The robot's battery has to slide in from the back and stay put over ramps and sills; please design what guides and holds it. The origin is on the base plate's top, on the centre line above the wheel axle, with y backward.

The pack is 150 wide, 300 long and 90 high, weighs 6 kg, and its rear face ends at y 221. The base plate has M5 threads at x ±89, y -40 and 122. A retaining strap closes the rear: it needs M4 threads at x ±89, height 46, with its front face at y 223, and carries a 3 mm foam pad against the pack. The pack pushes with up to 30 N in any level direction.

Masts stand at x ±90 and beyond, from y 60 to 90, and a deck with its screws begins 100 above the plate; at x 80 to 104 its tab, y 198 to 205, hangs down to 60, and the plug in the tab, y 191 to 225, down to 65. A caretaker changes the pack alone, by feel. 300 a year.

Changing a pack by feel calls for a tunnel: sides and a roof that lead it in, and a tab in front that stops it. One piece of 1.5 mm galvanised steel, laser cut and folded, gives all of that and needs no coating afterwards.

The sides stand 152 mm apart inside. That leaves 1 mm each side of the pack: half for slick tape, half for play. The roof's underside is 91 mm up, with the same allowance. In front, an 80 mm wide tab stands 2 mm from the pack, room for a 3 mm foam pad squeezed by a third, so the pack can't rattle.

Four feet, 26 mm wide, turn outward to the M5 threads, ahead of and behind the masts. At the rear two ears turn outward and take clinch nuts for the strap. Four slots of 110 × 45 mm in the roof save weight where nothing bears.

The laser leaves sharp edges, and the caretaker's fingers feel for the tunnel's mouth. So the edges of the mouth and of its ears are deburred and rounded to about 0.3 mm on both faces, while the blank is still flat. The zinc beside them goes on protecting the edge of so thin a sheet.

CAD program (build123d, mm):

```python
"""Battery hood. The battery slides into it from behind, up to the tab in front."""

import math
from build123d import *

DOOR_Z = 141
BASE_Z = 87
BASE_T = 8
BASE_TOP = BASE_Z + BASE_T
SHEET, BEND_R = 3, 4  # flange()'s defaults; every fold here gives its own
BATTERY = (150, 300, 90)
BATTERY_REAR = 221
HOOD_T, HOOD_PLAY, HOOD_FOOT, HOOD_SCREWS, STRAP_X = 1.5, 0.5, 26, [(x, y) for x in (-89, 89) for y in (-40, 122)], 89
GLIDE = (0.5, 270, 40)
PAD_GAP = 2
STRAP_Y = BATTERY_REAR + PAD_GAP
CLEAR = {3: 3.4, 4: 4.5, 5: 5.5, 6: 6.6, 8: 9}
CLINCH = {4: (5.4, 7.9, 2), 5: (6.4, 8.7, 2), 6: (8.7, 11, 4)}  # hole, body, height
X, Y, Z = Vector(1, 0, 0), Vector(0, 1, 0), Vector(0, 0, 1)


def at(point, way=Z, across=None):
    return Plane(point, x_dir=across, z_dir=way).location


def drill(d, places, depth=None):
    with Locations(*places):
        Hole(d / 2, depth)


def flange(edge, out, toward, width, length, t=SHEET, r=BEND_R, angle=90):
    """A bend and its leg. edge: the middle of the sheet's edge, on the face that lies inside the bend."""
    plane = Plane(edge, x_dir=out, z_dir=out.cross(toward))
    spot = lambda radius, a, on=0: Vector(0, r) + Vector(on, -radius).rotate(Axis.Z, a)
    with BuildPart() as leg:
        with BuildSketch(plane):
            with BuildLine():
                for radius in (r, r + t):
                    ThreePointArc(spot(radius, 0), spot(radius, angle / 2), spot(radius, angle))
                Line(spot(r, 0), spot(r + t, 0))
                Polyline(spot(r, angle), spot(r, angle, length), spot(r + t, angle, length), spot(r + t, angle))
            make_face()
        extrude(amount=width / 2, both=True)
    return leg.part


HOOD_X, HOOD_Z = BATTERY[0] / 2 + GLIDE[0] + HOOD_PLAY, GLIDE[0] + BATTERY[2] + HOOD_PLAY
HOOD_FRONT, HOOD_REAR, HOOD_PITCH = BATTERY_REAR - BATTERY[1] - PAD_GAP + HOOD_T, STRAP_Y - 2 * HOOD_T, 70

# Before folding, the edges of the mouth and its ears are deburred and rounded to 0.3 on both faces: fingers feel for them
t, front, rear = HOOD_T, HOOD_FRONT, HOOD_REAR
with BuildPart() as hood:
    with BuildSketch(Plane((0, (front + rear) / 2, HOOD_Z))):
        Rectangle(2 * (HOOD_X - t), rear - front)
        with GridLocations(0, HOOD_PITCH, 1, 4):
            SlotOverall(110, 45, mode=Mode.SUBTRACT)
    extrude(amount=t)
    add(flange((0, front, HOOD_Z), -Y, -Z, 80, 25, t, t))
    for side in (-1, 1):
        add(flange((side * (HOOD_X - t), (front + rear) / 2, HOOD_Z), X * side, -Z, rear - front, HOOD_Z - 3 * t, t, t))
        add(flange((side * (HOOD_X + t), rear, DOOR_Z - BASE_TOP), Y, X * side, 36, 19, t, t))
        drill(CLINCH[4][0], [at((side * STRAP_X, STRAP_Y, DOOR_Z - BASE_TOP), Y)], t)
    for x, y in HOOD_SCREWS:
        side = math.copysign(1, x)
        add(flange((side * (HOOD_X + t), y, 2 * t), -Z, X * side, HOOD_FOOT, 19, t, t))
        drill(CLEAR[5], [(x, y, t)], t)

result = hood.part
```
